This part holds a foam pad beside the child's left hip in a stepping trainer. The pad overhangs the back of the left housing. Datum: on the housing's inboard face, level with the pad's underside, at the middle of the pad's length.

- The pad is 150 × 60 mm. Its centre line runs 32 mm inboard, and it takes two M5 screws from below, 35 mm ahead of and behind the datum.
- The housing's 2 mm steel wall begins 21 mm ahead. Its top corner is rounded at 50 mm, so over the first 24 mm down its edge lies further forward, 27 mm ahead at the datum's level. From 64 mm down, an ear of it begins at 4 mm.
- A bearing housing 56 mm in diameter stands 7 mm out of the wall, its centre 69 mm ahead and 128 mm down.
- A guard's edge crosses this area from 64 mm down, 3.5 mm off the wall.

The child may lean on the pad with 250 N. 300 a year, disinfected after each child.

One sheet with one fold does it: an upright plate on the wall and a ledge under the pad. The guard's edge leaves 3.5 mm, so I use 3 mm S235, laser-cut, folded and welded to the housing before coating.

The plate is 110 mm long and 186 deep. It laps the wall by 22 mm, by 16 at the very top, where the wall's corner is rounded, and by more at the ear, and reaches back under the pad. The ledge comes 54 mm inboard. The pad's edge lies at 62, so the foam hides the steel by 8 mm. With 250 N at 32 mm from the wall, the 90 mm long fold sees 250 × 32 / 135 = 59 MPa.

A bite of 34 mm radius in the front edge clears the bearing housing by 6 mm all round. At the rear the ledge stops 20 mm short of the plate's end, and the plate's free corners there are rounded at about 20 mm, since this end points at whoever boards. Two 5.5 mm holes take the pad's screws.

The part in build123d (millimetres):

```python
"""Left panel."""

from functools import cache
from build123d import *

CLEAR = {3: 3.4, 4: 4.5, 5: 5.5, 6: 6.6, 8: 9, 12: 13.5}  # ISO 273 clearance holes
WALL_Y = 240
PANEL_T, PANEL_X, PANEL_Z, PANEL_R = 3, (-210, -100), (613, 799), 20
PANEL_NOTCH = 34  # round the hip's bearing
PAD_W = 60
PAD_Y = 208
SIDE_PAD_X = -143
INSERT_PITCH = 70
HIP = (-74, 671)


def outline(*corners):
    """A face through corners (x, y), or (x, y, radius) where they are rounded."""
    with BuildSketch() as sketch:
        Polygon(*[corner[:2] for corner in corners], align=None)
        for x, y, *radius in corners:
            if radius and radius[0]:
                fillet(sketch.vertices().sort_by_distance((x, y, 0))[0], radius[0])
    return sketch.sketch


def strip(thickness, *path):
    """The section of a folded sheet: the path runs along its middle, with (x, y, inside radius) at each bend."""
    points = [complex(*p[:2]) for p in path]
    ways = [(b - a) / abs(b - a) for a, b in zip(points, points[1:])]
    faces = {1: [], -1: []}
    for hand, corners in faces.items():
        for point, given, a, b in zip(points, path, ways[:1] + ways, ways + ways[-1:]):
            corner = point + hand * 1j * thickness * (a + b) / abs(a + b) ** 2
            corners.append((corner.real, corner.imag, given[2] + thickness * ((b / a).imag * hand < 0) if given[2:] else 0))
    return outline(*faces[-1], *faces[1][::-1])


@cache
def make_right_panel():
    """Hip panel with a ledge for its pad; origin on the wall, under the pad's middle."""
    rear, front = (x - SIDE_PAD_X for x in PANEL_X)
    low, bend, ledge, half = PANEL_Z[0] - PANEL_Z[1], -2 * PANEL_T, WALL_Y - PAD_Y + PAD_W / 2 - 8, PANEL_T / 2
    with BuildPart() as panel:
        extrude(Plane.YZ.offset(rear) * strip(PANEL_T, (half, low), (half, -half, PANEL_T), (ledge, -half)), front - rear)
        extrude(Plane.XZ * outline((rear, low, PANEL_R), (front, low, 4), (front, 0), (rear + PANEL_R, 0), (rear + PANEL_R, bend - 1), (rear, bend - 1, PANEL_R - 1)),
                -ledge, mode=Mode.INTERSECT)
        with Locations((0, WALL_Y - PAD_Y, 0)), GridLocations(INSERT_PITCH, 0, 2, 1):
            Hole(CLEAR[5] / 2)
        with Locations(Plane.XZ), Locations((HIP[0] - SIDE_PAD_X, HIP[1] - PANEL_Z[1])):
            Hole(PANEL_NOTCH)
    return panel.part


@cache
def make_left_panel():
    return mirror(make_right_panel(), Plane.XZ)


result = make_left_panel()
```
